The lowest tube of a lamp's pole stands in a plastic sleeve. It is gripped at its foot, and this part must steady it at the sleeve's mouth and close the gap there. Datum: the sleeve's top face, on the tube's axis.

- Sleeve: black ABS. Its mouth has a recess 5 mm deep, 17.7 mm in diameter at the bottom and 17.86 mm at the top.
- Tube: anodised aluminium, 14 mm in diameter, with a flat along its rear 6 mm from the axis, whose edges are rounded to 1 mm. It runs right through.
- The tube must not rattle, since play here is magnified at the mirror.
- Side load from the tube: about 30 N.
- The part is slid along the tube into the recess, and must not take much force.
- It is seen from above.
- Needed: 100,000 a year.

A tight bore removes the rattle, but a tight bore over the full depth would be hard to push along the tube. So only the upper 3 mm grips. It is 13.95 mm in diameter, 0.05 mm under the tube, and has the same flat. Below that the bore opens by 0.4 to 0.8 mm.

The ring is ABS like the sleeve, so one solvent cement bonds both. Its outside is 17.7 mm at the top and tapers by 1° downward, which leaves a thin gap for the cement and lets the part leave its mould. The height of 5 mm brings it flush with the sleeve.

The wall is about 1.9 mm, and the side load passes through it into the recess in compression. It is injection moulded in a two-plate mould. The outside is widest at the top and the bore at the bottom, so the mould parts at the top edge, and the half below forms both and pushes the part out by its lower face. A tunnel gate enters the outside below that edge, where the recess hides the mark. The gap there is only about 0.08 mm, so any stub of the gate is trimmed flush.

The part in FreeCAD (millimetres):

```python
"""Sleeve collar. Closes the sleeve's mouth and holds the lowest tube there."""

import math

import FreeCAD as App
import Part
from FreeCAD import Vector

DRAFT = 1
SEAT_D = 13.95
SEAT_L = 3
COLLAR_D = 17.7
COLLAR_H = 5
KEY_FLAT = 1
PLAY = 0.2


def rod(radius, low, high):
    """A length of the keyed section: round, with a flat at the rear like the tube's."""
    flat = Part.makeBox(
        2 * radius, 2 * radius, high - low, Vector(-radius, radius - KEY_FLAT, low)
    )
    keyed = Part.makeCylinder(radius, high - low, Vector(0, 0, low)).cut(flat)
    corners = [
        e
        for e in keyed.Edges
        if e.BoundBox.ZLength > (high - low) / 2 and e.BoundBox.YMin > radius / 2
    ]
    return keyed.makeFillet(1, corners)


bore = rod(SEAT_D / 2, -SEAT_L, 0)
mouth = Part.makeCone(
    SEAT_D / 2 + 2 * PLAY,
    SEAT_D / 2 + PLAY,
    COLLAR_H - SEAT_L,
    Vector(0, 0, -COLLAR_H),
)
collar = (
    Part.makeCone(
        COLLAR_D / 2 - COLLAR_H * math.tan(math.radians(DRAFT)),
        COLLAR_D / 2,
        COLLAR_H,
        Vector(0, 0, -COLLAR_H),
    )
    .cut(mouth)
    .cut(bore)
)

result = collar
Part.show(result)
```
